Please design the holder for a 12 g distance sensor that watches the floor ahead of a robot, so that it doesn't drive down a stair. The sensor must look forward and 27 degrees down. One degree of error shifts its spot on the floor by 23 mm, so aim for better than that.

Datum: midway between two M4 threads, 18 apart, in the underside of a steel deck. From there the middle of the sensor's back lies 32.8 rearward and 32.9 down. The threads' line is turned 11 degrees from straight across the robot, so that the sensor also looks outward; forward and rearward are square to that line. The back is 28 wide and 12 high, with M3 threads 7 deep at 8 to each side of its middle. Its cables plug in on the upper edge, which must stay free. A plastic floor lies 49 below the deck. Vibration from tiled floors is the only load. Two go in each robot, 4,000 a year.

With so light a sensor, the angle matters more than strength. One bend sets it: a strip of 2 mm galvanised steel, 32 mm wide, laser-cut and folded so that the web leans 27 degrees from upright and the foot lies flat under the deck. Every further bend would add its own error. An ordinary fold is only held to about 1 degree, which is not good enough here, so the drawing must ask for 117 ± 0.5 degrees between foot and web. That keeps the spot on the floor within about 11 mm.

The foot runs forward over the sensor, with two 4.5 mm holes 18 mm apart, 8 mm from its end. The web slopes down and rearward behind the sensor, which screws to its front through two 3.4 mm holes, 16 mm apart. Its lower edge ends 1 mm below the sensor, about 40 mm under the deck, well clear of the plastic floor.

The sensor's upper edge stays open to the cables, since the web touches only its back. At 32 mm the strip is 2 mm wider than the sensor on each side, so the whole back is supported.

The model, in CadQuery:

```python
"""Step bracket. Z points up and -Y forward; the datum between the two M4 threads lies at (0, -15, 306)."""

import math
import cadquery as cq

SEAM_Z = 303
WALL = 3
STEP_AT = (97, -150, 264)
STEP_TILT = 27
STEP_SENSOR = (28, 12, 20)
STEP_SCREW = 8
STEP_FOOT = [(-9, -15), (9, -15)]
SHEET_T = 2
CLEAR = {3: 3.4, 4: 4.5, 5: 5.5, 6: 6.6}
DECK_Z = SEAM_Z + WALL
SIDES = (-1, 1)


def tan(degrees):
    return math.tan(math.radians(degrees))


def holes(plane, spots, d, depth):
    """Cutters for holes to this depth on both sides of the plane."""
    return cq.Workplane(plane).pushPoints(spots).circle(d / 2).extrude(depth, both=True)


STEP_PLANE = (
    cq.Workplane(cq.Plane(origin=(0, 0, STEP_AT[2]), xDir=(1, 0, 0), normal=(0, -1, -tan(STEP_TILT))))
    .workplane(offset=-STEP_SENSOR[2])
    .plane
)  # a step sensor's back, in its place

low = -STEP_SENSOR[1] / 2 - 1
front = STEP_PLANE.toWorldCoords((0, low, 0))
back = STEP_PLANE.toWorldCoords((0, low, -SHEET_T))
foot = DECK_Z - SHEET_T
toe = STEP_FOOT[0][1] - 8
inside = (front.y - (foot - front.z) * tan(STEP_TILT), foot)
outside = (back.y - (DECK_Z - back.z) * tan(STEP_TILT), DECK_Z)

# bent with an inside radius of one thickness
bracket = (
    cq.Workplane("YZ")
    .polyline([(front.y, front.z), inside, (toe, foot), (toe, DECK_Z), outside, (back.y, back.z)])
    .close()
    .extrude((STEP_SENSOR[0] + 4) / 2, both=True)
    .edges(cq.selectors.NearestToPointSelector((0, *inside)))
    .fillet(SHEET_T)
    .edges(cq.selectors.NearestToPointSelector((0, *outside)))
    .fillet(2 * SHEET_T)
    .cut(holes(STEP_PLANE, [(side * STEP_SCREW, 0) for side in SIDES], CLEAR[3], SHEET_T + 1))
    .cut(holes(cq.Plane.named("XY", (0, 0, DECK_Z)), STEP_FOOT, CLEAR[4], SHEET_T))
)

result = bracket
```
